- Needed: 5,000 a year, for the gearbox of a servo.
- The wheel is driven by a small pinion and turns a shaft whose teeth start above a fixed post on the same axis. Datum: underside of the wheel's teeth, z = 0.
- Driving pinion: 13 teeth, module 0.3, shift +0.7, centres 9.0 mm, teeth from z -0.3 to 1.5. Reduction 48:13. About 50 N at the teeth at stall.
- Post: 6.4 mm across up to z 3.45, then a flange 5 mm across up to z 3.75.
- Driven shaft: a 9-tooth stub, module 0.4, shift +0.5, 4.11 mm across its tips, from z 3.8 upward.
- A gear 6.4 mm across turns 9.0 mm away, above z 1.7. Another wheel passes over at z 6.3.
- 1,600 rpm, greased.

The teeth sit low and the shaft's stub starts above a post, so the wheel has to be a hat. Its bore of 7 mm clears the post by 0.3 mm all round. The crown is 9 mm across, which leaves a 1.0 mm wall and stays 1.3 mm from the neighbouring gear.

The hub at the top is 2.3 mm thick, from z 3.8 to 6.1. It has a broached hole in the stub's tooth form, so the torque passes through teeth.

Below, 48 teeth have a face of 1.5 mm and end 0.2 mm under the neighbouring gear. Unshifted, 13 and 48 teeth would stand 9.15 mm apart. A shift of -1.17 offsets the pinion's +0.7 and closes the centres to 9.0 mm.

I turn it from 16MnCr5 bar with the hollow end outward, then broach, hob and case-harden it.

The model, in CadQuery:

```python
"""Second wheel."""

import math
import cadquery as cq

EDGE = 0.2  # broken edges
MESH_2 = (0.3, 13, 48, 0.7, -1.17)  # shifted to centres of 9.0, with a rim of 0.5 round the driving pinion's bore
MESH_3 = (0.4, 9, 36, 0.5, -0.5)
PRESSURE_ANGLE = 20
TIP_CUT = 0.1  # modules by which the pinions' tips are shortened
BACKLASH = 0.01  # off the teeth of each gear
SECOND_FACE = 1.5
HAT_D, HAT_BORE, HAT_H, HAT_T = 9, 7, 6.1, 2.3
SECOND_STUB = 4.1


def polar(radius, angle):
    return radius * math.cos(angle), radius * math.sin(angle)


def pinion_of(mesh):
    """Module, teeth, shift and backlash of a mesh's pinion."""
    return mesh[0], mesh[1], mesh[3], BACKLASH


def wheel_of(mesh):
    return mesh[0], mesh[2], mesh[4], BACKLASH


def tip_d(gear):
    module, teeth, shift, _ = gear
    return module * (teeth + 2 + 2 * shift - 2 * TIP_CUT * (shift > 0))


def root_d(gear):
    module, teeth, shift, _ = gear
    return module * (teeth - 2.5 + 2 * shift)


def tooth_gaps(gear, height, clearance=0):
    """The involute gaps of a spur gear, with round roots; a tooth points along +X."""
    module, teeth, shift, backlash = gear
    alpha = math.radians(PRESSURE_ANGLE)
    base, root = module * teeth / 2 * math.cos(alpha), root_d(gear) / 2 + clearance * module
    involute = lambda angle: math.tan(angle) - angle
    half_tooth = (math.pi / 2 + 2 * shift * math.tan(alpha) - backlash / module) / teeth + involute(alpha)
    half_gap = lambda r: math.pi / teeth - half_tooth + involute(math.acos(min(base / r, 1)))
    low, high = root + 0.25 * module, min(tip_d(gear) / 2 + 0.05 * module, module * (teeth / 2 + 1 + shift))
    radii = [base + (high - base) * (k / 4) ** 1.5 for k in range(5)]
    flanks = [[polar(r, side * half_gap(r)) for r in radii] for side in (1, -1)]
    feet = [polar(low, side * half_gap(low)) for side in (1, -1)]
    gap = (
        cq.Workplane("XY")
        .moveTo(*feet[0])
        .lineTo(*flanks[0][0])
        .spline(flanks[0][1:], includeCurrent=True)
        .lineTo(high + module, 0)
        .lineTo(*flanks[1][-1])
        .spline(flanks[1][-2::-1], includeCurrent=True)
        .lineTo(*feet[1])
        .threePointArc((root, 0), feet[0])
        .close()
        .extrude(height)
        .val()
    )
    return cq.Workplane("XY").polarArray(0, 180 / teeth, 360, teeth).eachpoint(lambda loc: gap.moved(loc))


def toothed_hole(mesh, stub_d, height):
    """The broached hole that takes a pinion's stub."""
    gaps = tooth_gaps(pinion_of(mesh), height, clearance=0.2)
    return cq.Workplane("XY").circle(stub_d / 2).extrude(height).cut(gaps)


gear = wheel_of(MESH_2)
gaps, hole = tooth_gaps(gear, SECOND_FACE), toothed_hole(MESH_3, SECOND_STUB, HAT_H)
hat = (
    cq.Workplane("XY")
    .circle(tip_d(gear) / 2)
    .extrude(SECOND_FACE)
    .union(cq.Workplane("XY").circle(HAT_D / 2).extrude(HAT_H))
    .cut(cq.Workplane("XY").circle(HAT_BORE / 2).extrude(HAT_H - HAT_T))
)
hat = hat.faces(">Z").edges().chamfer(EDGE)
hat = hat.faces("<Z").edges(cq.selectors.RadiusNthSelector(0)).chamfer(EDGE)

result = hat.cut(hole).cut(gaps)
```
